The moving blades of a 630 A disconnector turn on this tongue and pass their current through it; there is no braid. One per pole, three poles, 9,000 a year.

It stands on a 5 mm copper terminal with an upright slot of 39.3 x 5.2 mm and 2 mm of free depth behind. From the centre of that slot, the M6 hinge bolt is 42 mm in front of the terminal's face. The blades lie on both sides and need 5 mm between them. Disc springs under washers 24 mm across squeeze them together with about 600 N.

The blades swing 50 degrees, from upright towards the front. A key between them goes along, its near face 22 mm from the bolt's axis and 10 mm wide. Nothing may touch it.

If this pole sticks, the bolt is pulled forward with an estimated 1.2 kN, still to be tested. The hinge is greased yearly and works at -60 to +40 °C.

This is a bearing and a conductor in one, so the copper round the bolt has to be flat and generous. The outline keeps at least 17 mm from the bolt's axis. The disc springs and the washers' rims, at most 12 mm from the axis, therefore always lie over solid copper.

The front corners are rounded by 4 mm. That keeps them within 21.5 mm of the axis, clear of the key at 22 mm; square corners would meet it near the open end.

It is stamped from 5 mm copper strip with a 6.2 mm hole for the bolt. The sides taper from the 50 mm root to 24 mm at the front. The 39 mm tenon carries 630 / (39 x 5) = 3.2 A/mm².

The tenon goes through the terminal and is spread behind it, and six lugs are staked down in front. The 1.2 kN pull shears that 1 mm head with only 1,200 / (2 x 37 x 1) = 16 MPa. Soft solder closes the joint and leaves the copper hard; tin covers it.

The model, in CadQuery:

```python
"""Hinge tongue, lying on its side.

x runs forward from the terminal's face, y up from the middle of the slot,
z across from one side of the tongue; the slot's centre is at z = 2.5.
"""

import cadquery as cq

SIDES = (-1, 1)
SHAFT_U = 32
BLOCK_D = 48
TERMINAL_T = 5
TERMINAL_U = SHAFT_U + BLOCK_D / 2
FACE_U = TERMINAL_U + TERMINAL_T
TONGUE_T = 5
TONGUE_ROOT = 50
TONGUE_H = 59
TENON, TENON_HEAD = 39, 1
STAKE_L, STAKE_W, STAKE_H, STAKE_PITCH = 9, 3, 0.7, 18
BLADE_U = 103
PIVOT_HOLE = 6.2


def both_ends(half):
    """An outline that is symmetric about the x axis, from its upper half."""
    return half + [(x, -y, r) for x, y, r in reversed(half)]


ROOT = both_ends([(0, TONGUE_ROOT / 2, 0.5), (0, TENON / 2, 0.3), (-TERMINAL_T - TENON_HEAD - 0.3, TENON / 2, 1)])
HINGE_TONGUE = ROOT + [(18, -TONGUE_ROOT / 2, 3), (TONGUE_H + 2, -12, 4), (TONGUE_H + 2, 12, 4), (18, TONGUE_ROOT / 2, 3)]
HINGE_HOLES = [(BLADE_U - FACE_U, 0, PIVOT_HOLE)]


def flat(corners, holes, thickness):
    piece = cq.Workplane("XY").polyline([(x, y) for x, y, _ in corners]).close().extrude(thickness)
    for x, y, radius in corners:
        if radius:
            piece = piece.edges(cq.selectors.NearestToPointSelector((x, y, thickness / 2))).fillet(radius)
    for x, y, d in holes:
        piece = piece.cut(cq.Workplane("XY").center(x, y).circle(d / 2).extrude(thickness))
    return piece


def hinge_tongue_blank():
    return flat(HINGE_TONGUE, HINGE_HOLES, TONGUE_T)


tongue = hinge_tongue_blank()

for n in (-1, 0, 1):
    stake = cq.Workplane("XY", origin=(0, n * STAKE_PITCH, TONGUE_T / 2))
    tongue = tongue.union(
        stake.center(STAKE_H / 2, 0).box(STAKE_H, STAKE_L, TONGUE_T + 2 * STAKE_W)
    )
    for s in SIDES:
        tongue = tongue.cut(
            cq.Workplane("XY")
            .box(STAKE_W, STAKE_L, 2 * STAKE_H)
            .translate((STAKE_H + STAKE_W / 2, n * STAKE_PITCH, TONGUE_T / 2 + s * TONGUE_T / 2))
        )

tongue = tongue.union(
    cq.Workplane("XY")
    .box(TENON_HEAD, TENON - 2, TONGUE_T + 1.5)
    .translate((-TERMINAL_T - TENON_HEAD / 2, 0, TONGUE_T / 2))
)
tongue = tongue.cut(
    cq.Workplane("YZ", origin=(-TERMINAL_T - TENON_HEAD, 0, 0))
    .rect(TONGUE_ROOT, TONGUE_ROOT)
    .extrude(-TENON_HEAD)
)

result = tongue
```
